A robot's upper arm lifts from hanging to level through a 70 mm wide slot in the shoulder's fixed skin. This piece rides on the arm and keeps fingers out of the slot above it. Sizes are from the lift axis, arm hanging. Another piece closes the side toward the body. A fixed cap, crowned underneath from 62 mm in radius at the middle to 57.3 mm at 33 mm either side, closes the slot from 47 mm above the axis upward, and a fixed drum of 41.5 mm radius lies inside. The arm's metal flanges have their outer faces 27.15 mm either side of the middle, with M3 threads 50 mm down and 13 mm either side of the arm's centreline. The arm's skin screws to those threads and leaves 2 mm free over the flanges. More than 21 mm from the centreline it starts only 62 mm down, with an outline of 87 by 67.5 mm and 16 mm corners. Yearly need: 200.

Two surfaces are needed in one piece: a round one that slides under the cap, and a cuff that carries on the outer side of the arm's outline up to it. The round wall follows the cap's crown 1 mm under it, with an outer radius of 61 mm at the middle and 56.3 mm at the sides, and is 66 mm wide, 2 mm clear each side of the slot. It reaches 48 degrees above the horizontal, which leaves 1.7 mm to the edge of the cap at the middle and 5.1 mm at the sides, still too narrow for a finger. The cuff starts at the skin's seam, 62 mm down, and has the same outline, so the two sit flush.

Two ears, 2 mm thick, lie on the flanges in the gap under the arm's skin. The skin's own screws clamp them, so the shutter needs none. Everything inside is cut back to a 43 mm radius, 1.5 mm clear of the fixed drum.

With walls of 2.5 mm and undercuts both ways, it suits sintering in PA12 at 200 a year. It is smoothed and painted white.

CAD program (build123d, mm):

```python
"""Shutter."""

from functools import cache
from math import cos, radians, sin, tan
from build123d import *

Y = Vector(0, 1, 0)
Z = Vector(0, 0, 1)
BOTH = (1, -1)
CUT, KEEP = Mode.SUBTRACT, Mode.INTERSECT
COVER = 2.5
DRAFT = 0.7
SHOULDER_ROWS = ((0, 58, 64, 3), (24, 58, 64, 2.85), (48, 59, 63, 2.4), (71.5, 61, 61, 2))  # along, half depth, half height, fullness
SLOT_W = 70
SHUTTER_END = 138  # degrees from straight down
FINGER_GAP = 25  # ISO 13854: what stays open between the hanging arm and the shoulder
SLEEVE_W = 88
SLEEVE_R = 16
SLEEVE_TOP = 43
SLEEVE_D = 68
ALU_T = 2
SERVO = (80, 50, 44)
BLOCK_H = 66
SLIP = 0.3
CHANNEL_IN = SERVO[1] + SLIP
CHANNEL_HALF = 21
CHANNEL_OUT = CHANNEL_IN / 2 + ALU_T
CLEARANCE = {2.5: 2.9, 3: 3.4, 4: 4.5, 5: 5.5, 6: 6.6, 8: 9}


def polar(r, angle):
    return r * cos(radians(angle)), r * sin(radians(angle))


def spot(at, way=Z, x=None):
    return Location(Plane(origin=at, x_dir=x, z_dir=way))


def block(xs, ys, zs, mode=Mode.ADD):
    with Locations((sum(xs) / 2, sum(ys) / 2, sum(zs) / 2)):
        Box(abs(xs[1] - xs[0]), abs(ys[1] - ys[0]), abs(zs[1] - zs[0]), mode=mode)


def rods(d, length, starts=((0, 0, 0),), way=Z, mode=Mode.ADD):
    with Locations(*[spot(p, way) for p in starts]):
        Cylinder(d / 2, length, align=(Align.CENTER, Align.CENTER, Align.MIN), mode=mode)


def rounded(w, h, r, at=(0, 0)):
    with BuildSketch() as sketch:
        with Locations(at):
            RectangleRounded(w, h, r)
    return sketch.sketch


def polygon(points):
    with BuildSketch() as sketch:
        with BuildLine():
            Polyline(*points, close=True)
        make_face()
    return sketch.sketch


def drum(wall):
    """The section of the shoulder's round head about the lift axis Y, that far under the skin."""
    _, depth, r, full = SHOULDER_ROWS[0]
    edge = SLOT_W / 2 + 1
    with BuildSketch() as sketch:
        with BuildLine():
            rim = r * (1 - (edge / depth) ** full) ** (1 / full) - wall
            ThreePointArc((rim, -edge), (r - wall, 0), (rim, edge))
            Polyline((rim, edge), (0, edge), (0, -edge), (rim, -edge))
        make_face()
    return sketch.sketch


SLEEVE_SCREW, SLEEVE_BOLT, SHUTTER_EAR = 50, 13, 2  # under the shoulder cover
GUARD_WALL = 2
ARMPIT = BLOCK_H / 2 + GUARD_WALL
SLEEVE_STEP, SLEEVE_TAB = ARMPIT + FINGER_GAP + GUARD_WALL, CHANNEL_HALF + 0.3  # the shutters end at this seam, on both sides of the cover's tab
narrower = lambda down: (down - SLEEVE_TOP) * tan(radians(DRAFT))


def sleeve_top(wall=0):
    """The outline of the upper arm at the seam to the shutters."""
    inset = wall + narrower(SLEEVE_STEP)
    return Plane.XY.offset(-SLEEVE_STEP) * rounded(SLEEVE_W - 0.4 - 2 * inset, SLEEVE_D - 2 * inset, SLEEVE_R - wall)


@cache
def make_shutter():
    """It closes the shoulder's slot above the upper arm; the cover's screws clamp its two ears"""
    foot, ears = 0.3 - SLEEVE_TOP, [(s * CHANNEL_OUT, s * (CHANNEL_OUT + SHUTTER_EAR)) for s in BOTH]
    with BuildPart() as room:
        revolve(drum(3 + COVER), Axis.Y)
        for ear in ears:
            block((14, 70), ear, (foot - 1, foot + 13), CUT)
    with BuildPart() as cuff:
        extrude(sleeve_top(), amount=SLEEVE_STEP + foot + 1)
        extrude(sleeve_top(COVER), amount=SLEEVE_STEP, mode=CUT)
        split(bisect_by=Plane.YZ.offset(SLEEVE_TAB))
    with BuildPart() as part:
        revolve(drum(3), Axis.Y)
        extrude(Plane.XZ * polygon([(0, 0), (0, foot), (200, foot), polar(200, SHUTTER_END - 90)]), amount=SLEEVE_D / 2 - 1, both=True, mode=KEEP)
        add(room.part, mode=CUT)
        add(cuff.part)
        for ear in ears:
            block((-SLEEVE_BOLT - 6, 38), ear, (-SLEEVE_SCREW - 6, foot + 1))
        rods(2 * SLEEVE_TOP, SLEEVE_D, [(0, -SLEEVE_D / 2, 0)], Y, CUT)
        rods(CLEARANCE[3] + 0.4, SLEEVE_D, [(s * SLEEVE_BOLT, -SLEEVE_D / 2, -SLEEVE_SCREW) for s in BOTH], Y, CUT)
    return part.part


result = make_shutter()
```
